Inside an optical encoder, a turning glass disc has to be kept from dust, and a circuit board and an infrared emitter held above it. From the board's underside downward, the 33.2 mm disc lies at 5.9 to 6.9 mm and the metal base at 9.6 mm. Four M2.5 screws run from the board into the base at radius 23, at 45 degrees and its quarter turns, where the base has seats 0.8 mm deep and at least 5.7 mm wide. The emitter hangs from the board at radius 14.5, toward -y: a can of 4.7 mm with a 5.4 mm rim, its lens 5.4 mm down. On that side a detector board 26 mm wide, its top 8.1 mm down, passes outward from under the disc. The encoder runs near 100 °C; 20,000 a year.

One moulding in PBT-GF30 can be the wall, the spacers and the emitter's holder, so the encoder needs no separate pillars. The mould parts at the face under the board, and everything hangs from there with draft.

The wall is a ring 1.4 mm thick at the board and, after draft, 1.1 mm at its lower end. Its inner radius of 18 mm leaves the glass disc 1.4 mm. It stops 0.2 mm above the base. The four posts are longer and stand in the base's seats, so they alone set the board's height and fix the ring sideways. Short webs tie them to the wall.

For the detector board the wall is cut back over 26.5 mm, 0.4 mm above the board's surface. This gap stays open to dust.

The emitter's holder grows from the wall. Its bore starts at 4.9 mm round the can, with a 5.6 mm recess for the rim, and keeps the light over the disc's track. It ends 4.7 mm down, 1.2 mm short of the glass.

The model, in build123d:

```python
"""Dust ring. z = 0 carries the main board; ring, posts and the emitter's holder hang from there."""

import math
from build123d import *

ENCODER_R = 23
POST_ANGLES = (45, 135, 225, 315)
POST_D, POST_HOLE, POST_SEAT, DUST_R, DUST_T, DUST_H, DUST_GAP = 5.6, 2.8, 0.8, 18, 1.4, 9.6, 0.2
DETECTOR_W = 26
DETECTOR_T = 1
PAD_H = 0.5
TRACK_R = 14.5
LED_D = 4.7
LED_RIM = 5.4
LED_RIM_T = 0.4
LED_L = 5.2
LED_OFF = 0.2
HIGH = (Align.CENTER, Align.CENTER, Align.MAX)


def tan(angle):
    return math.tan(math.radians(angle))


def turned(point, angle):
    c, s = math.cos(math.radians(angle)), math.sin(math.radians(angle))
    return (point[0] * c - point[1] * s, point[0] * s + point[1] * c)


def around(radius, angles):
    return [turned((radius, 0), angle) for angle in angles]


POSTS = around(ENCODER_R, POST_ANGLES)


def shape(points):
    """A face through points (x, y); a third number rounds that corner."""
    with BuildSketch() as face:
        with BuildLine():
            Polyline(*[p[:2] for p in points], close=True)
        make_face()
        for p in points:
            if len(p) > 2:
                fillet(face.vertices().sort_by_distance((p[0], p[1], 0))[0], p[2])
    return face.sketch if face.faces()[0].normal_at().Z > 0 else Sketch([-face.faces()[0]])


def section(points):
    """Half a section (radius, z), to revolve about z."""
    return Plane.XZ * shape(points)


def cored(d, depth, draft):
    """What a tapered pin leaves, from z = 0 up."""
    return Solid.make_cone(d / 2, d / 2 - depth * tan(draft), depth)


down = Plane.YX
with BuildPart() as ring:
    lean = DUST_H * tan(1)
    revolve(section([(DUST_R, 0), (DUST_R + DUST_T, 0), (DUST_R + DUST_T - lean, DUST_GAP - DUST_H), (DUST_R + lean, DUST_GAP - DUST_H)]), Axis.Z)
    with BuildSketch() as webs:
        with PolarLocations((DUST_R + ENCODER_R) / 2 + 0.2, len(POSTS), POST_ANGLES[0]):
            Rectangle(ENCODER_R - DUST_R - 1, DUST_T)
    extrude(webs.sketch, amount=DUST_H - 1, dir=(0, 0, -1), taper=1)
    with BuildSketch() as holder:
        with Locations((0, -TRACK_R)):
            Circle(LED_RIM / 2 + 1.2)
            Rectangle(LED_RIM + 1, DUST_R + 0.4 - TRACK_R, align=(Align.CENTER, Align.MAX))
    extrude(holder.sketch, amount=LED_L - 0.5, dir=(0, 0, -1), taper=1)
    with Locations(*[Pos(x, y) * down.location for x, y in POSTS]):
        add(cored(POST_D + 0.2, DUST_H + POST_SEAT, 0.6))
        add(cored(POST_HOLE + 0.2, DUST_H + POST_SEAT, 0.6), mode=Mode.SUBTRACT)
    with Locations(Pos(0, -TRACK_R) * down.location):
        add(cored(LED_D + 0.2, LED_L, 1), mode=Mode.SUBTRACT)
        add(cored(LED_RIM + 0.2, LED_OFF + LED_RIM_T, 1), mode=Mode.SUBTRACT)
    with Locations((0, -DUST_R, PAD_H + DETECTOR_T + 2 * DUST_GAP - DUST_H)):  # the detector board passes under the ring
        Box(DETECTOR_W + 0.5, DUST_R, 2, align=HIGH, mode=Mode.SUBTRACT)

result = ring.part
```
